This part joins the thigh tube of a leg suit to the two side plates that hold the knee's pivot. Positions are (ahead of, above) the pivot.

- Side plates: inner faces 18.4 apart, outline 33 in radius round the pivot and 25 round (34, 0). Shared 6 mm dowels at (41, 16.5) and (52, -3), M4 screws at (40.5, 8) and (50, 9), M3 cover screws through (38, 0) and (45, 0).
- Between them turns a drum of 33 radius.
- Thigh tube: axis 36 ahead, bore 15.875. A loose ring under it rests at height 30, and the tube's end is at 33.5. M4 screws enter its front 9 and 18 above that end.
- A spring in the tube stands on the part at height 68. Its 1.6 mm cord runs up from (31.8, 0), meets the tube's axis at height 168 to 235 and must touch nothing.
- Each step bends the joint with the tube sideways by 46 N m.
- Twenty a year.

The tube's bore limits the spigot inside it to 15.84 mm. With the cord's hole taken out, its section modulus is about 382 mm³, so 46 N m gives 120 MPa, and some 170 at the root. That is more than 7075 endures over many steps, so the core is milled from quenched and tempered 42CrMo4. A 2.3 mm radius blends the root.

The spigot rises 38 mm from its shoulder to the spring's seat. Its two M4 threads face forward, where sideways bending is least. A 6 mm hole, set 3.4 mm behind the spigot's axis, lets the slanting cord pass freely.

The body fills the 18.4 mm between the side plates. A hollow of 33.8 mm radius clears the drum by 0.8 mm. The dowel holes are 0.02 mm tight, so the joint can't work loose, and are reamed together with those of the side plates. Phosphate and paint keep off rust.

The model, in CadQuery:

```python
"""Knee core."""

from math import acos, cos, degrees, radians, sin
import cadquery as cq

KNEE_SETBACK = 36
PITCH = {2: 0.4, 2.5: 0.45, 3: 0.5, 4: 0.7, 5: 0.8, 6: 1, 8: 1.25}
CLEAR = {2: 2.2, 2.5: 2.7, 3: 3.4, 4: 4.5, 5: 5.5, 6: 6.6}
LEAD_IN = 0.4
DOWEL_GRIP = 0.02
ROOT_R = 2.286  # a stock bull-nose cutter blends the roots that bend at each step
BUSH_GAP = 1.2
SPIGOT_L = 38
SPIGOT_BORE = 15.875
SPIGOT_SCREW_AT = (9, 18)
FERRULE_SEAT = 3.5
KNEE_R, KNEE_NOSE_X, KNEE_NOSE_R = 33, 34, 25
TONGUE_HALF = 8
CORE_TOP = 30
SHOULDER_HALF = 12
CORE_HALF = TONGUE_HALF + BUSH_GAP
DRUM_GAP = 0.8
CORE_EDGE = [(19, -1), (70, -14)]
KNEE_SCREWS, KNEE_DOWELS, KNEE_CAP_SCREWS = [(40.5, 8), (50, 9)], [(41, 16.5), (52, -3)], [(38, 0), (45, 0)]
KNEE_DOWEL = (6, 32)
TENDON_WAY = 6
TENDON_WAY_X = 32.6
WAY_END = 5


def polar(r, angle, about=(0, 0)):
    return about[0] + r * cos(radians(angle)), about[1] + r * sin(radians(angle))


def egg(u0, r0, u1, r1, v=0):
    """Two circles on one line, with their tangents."""
    a = degrees(acos((r0 - r1) / (u1 - u0)))
    return (
        cq.Workplane("XZ")
        .moveTo(*polar(r0, a, (u0, v)))
        .threePointArc((u0 - r0, v), polar(r0, -a, (u0, v)))
        .lineTo(*polar(r1, -a, (u1, v)))
        .threePointArc((u1 + r1, v), polar(r1, a, (u1, v)))
        .close()
    )


def tap(d, spots, level, depth):
    """A blind tapped hole, with the tap drill three pitches deeper."""
    face = cq.Workplane("YZ", origin=(level, 0, 0)).pushPoints(spots)
    thread = face.circle(d / 2).extrude(-depth, combine=False)
    drill = face.circle(round(d - PITCH[d], 1) / 2).extrude(-(depth + 3 * PITCH[d]), combine=False)
    return thread.union(drill)


SPIGOT_D, SPIGOT_THREAD = SPIGOT_BORE - 0.035, 7.5


def spigot(x, shoulder, half):
    """Stands in an inner tube; its two screws lie at the front, where the leg's sideways bending is least."""
    r = SPIGOT_D / 2
    return (
        cq.Workplane("XZ")
        .moveTo(0, -1)
        .lineTo(SHOULDER_HALF - 1, -1)
        .lineTo(SHOULDER_HALF - 1, 0)
        .lineTo(r + ROOT_R, 0)
        .threePointArc(polar(ROOT_R, 225, (r + ROOT_R, ROOT_R)), (r, ROOT_R))
        .lineTo(r, SPIGOT_L - LEAD_IN)
        .lineTo(r - LEAD_IN, SPIGOT_L)
        .lineTo(0, SPIGOT_L)
        .close()
        .revolve(360, (0, 0, 0), (0, 1, 0))
        .intersect(cq.Workplane("XY").box(2 * SHOULDER_HALF, 2 * half, 2 * SPIGOT_L))
        .cut(tap(4, [(0, FERRULE_SEAT + z) for z in SPIGOT_SCREW_AT], r, SPIGOT_THREAD))
        .translate((x, 0, shoulder))
    )


(rear, _), (front, _) = CORE_EDGE

body = egg(0, KNEE_R, KNEE_NOSE_X, KNEE_NOSE_R).extrude(CORE_HALF, both=True)
body = body.union(
    cq.Workplane("XZ")
    .polyline([(0, 0), (0, CORE_TOP), (KNEE_SETBACK + SHOULDER_HALF, CORE_TOP), polar(KNEE_NOSE_R, 25, (KNEE_NOSE_X, 0))])
    .close()
    .extrude(CORE_HALF, both=True)
)
body = body.intersect(
    cq.Workplane("XZ")
    .polyline([*CORE_EDGE, (front, CORE_TOP + 5), (rear, CORE_TOP + 5)])
    .close()
    .extrude(CORE_HALF, both=True)
)
body = body.cut(cq.Workplane("XZ").circle(KNEE_R + DRUM_GAP).extrude(CORE_HALF, both=True))
body = body.union(spigot(KNEE_SETBACK, CORE_TOP, CORE_HALF))

result = (
    body.copyWorkplane(cq.Workplane("XY", origin=(0, 0, CORE_TOP + SPIGOT_L)))
    .pushPoints([(TENDON_WAY_X, 0)])
    .cskHole(TENDON_WAY, TENDON_WAY + 2 * LEAD_IN, 90, depth=CORE_TOP + SPIGOT_L - WAY_END)
    .copyWorkplane(cq.Workplane("XZ", origin=(0, -CORE_HALF, 0)))
    .pushPoints(KNEE_SCREWS)
    .hole(4)
    .pushPoints(KNEE_DOWELS)
    .hole(KNEE_DOWEL[0] - DOWEL_GRIP)
    .pushPoints(KNEE_CAP_SCREWS)
    .hole(CLEAR[3])
)
```
